This part insulates the flat inner faces, top and bottom, of an earthed aluminium case from a resistor's winding.

The cavity is 53 wide and 11 high, with R0.5 corners. End plates stand 204 mm apart. Along both sides, separate insulating troughs cover the edges. Their backs are half-round, with a radius of 5 mm and sand in the corners behind them, so their legs lie on this part from 5 to 9 mm from the side wall. Packed sand presses everything outwards.

It must withstand 3,000 V AC, also by way of the joint with the troughs, where we want at least 8 mm of overlap. Each face passes 90 W to the case, mostly over an area of 47 x 153 mm, so it should hinder heat little. The case runs at up to 250 °C. Quantity: 40,000 a year.

Insulation wants thickness and heat wants none. Mica at 0.5 mm satisfies both: it stands about 10 kV, and at 0.3 W/mK the 12.5 kW/m² through it costs only some 20 K.

The blank is a plain rectangle of 51.5 x 204 mm. The width keeps it 0.25 mm clear of the R0.5 corners on each side, so it lies flat on the wall. Its edge is then 0.75 mm from the side wall, and the troughs overlap it by 8.25 mm. Their legs touch it over only 4 mm of this, and the other 4.25 mm runs through the sand behind their round backs, but a discharge must still creep the whole 8.25 mm along this part to reach the case. The length fills the space between the end plates.

The corners are rounded to R0.5 for the steel-rule die. It needs no fixing, as the sand holds it to the wall.

The model, in build123d:

```python
"""Broad liner."""

from build123d import *

LENGTH = 216
CAVITY_W = 53
CORNER_R = 0.5
SEAL_T = 5  # depth of each seal
MICA_T, PLATE_T, MICA_R = 0.5, 1, 0.5  # this liner's thickness; the end plates' thickness; die-cut corners
PLAY = 0.25  # between the liner's edge and the cavity's corner radius, a side
BOX_L = LENGTH - 2 * (SEAL_T + PLATE_T)
LINER_W = CAVITY_W - 2 * (CORNER_R + PLAY)

with BuildPart() as liner:
    with BuildSketch():
        RectangleRounded(LINER_W, BOX_L, MICA_R)
    extrude(amount=MICA_T)

result = liner.part
```
